Six of these hold a drone's battery tray above the frame's upper plate.
1. Distance from plate to tray: 14 mm.
2. One M3 × 8 screw comes up through the plate and another down through the tray. Both sheets are 2 mm thick.
3. The six share 120 N when the drone lands hard, and keep the tray down in any attitude.
4. The nearest opening in the plate begins 6 mm from the screw's axis; the tray's edge is 7 mm from it.
5. Used outdoors. 900 a year.

A round post does this job, and it can be turned from bar and cut off in one set-up. It is 14 mm long and 7 mm in diameter, so it stays 2.5 mm clear of the plate's opening.

Each screw enters 8 − 2 = 6 mm. Together they fill 12 mm of the length, which leaves 2 mm between their tips. One M3 thread right through is therefore enough, and there are no blind holes to tap.

The wall round the thread is 2 mm. Even if one post took all 120 N, its end face of 21 mm² would see only 6 MPa, so 6061-T6 is ample. Both ends have 0.5 mm chamfers, and the post is anodised.

The model, in CadQuery:

```python
"""Tray spacer."""

import cadquery as cq

POST_D = 7
EDGE = 0.5
SPACER_L = 14

result = (
    cq.Workplane("XY")
    .circle(POST_D / 2)
    .extrude(SPACER_L)
    .edges("%CIRCLE")
    .chamfer(EDGE)
    .faces(">Z")
    .workplane()
    .hole(3)
)
```
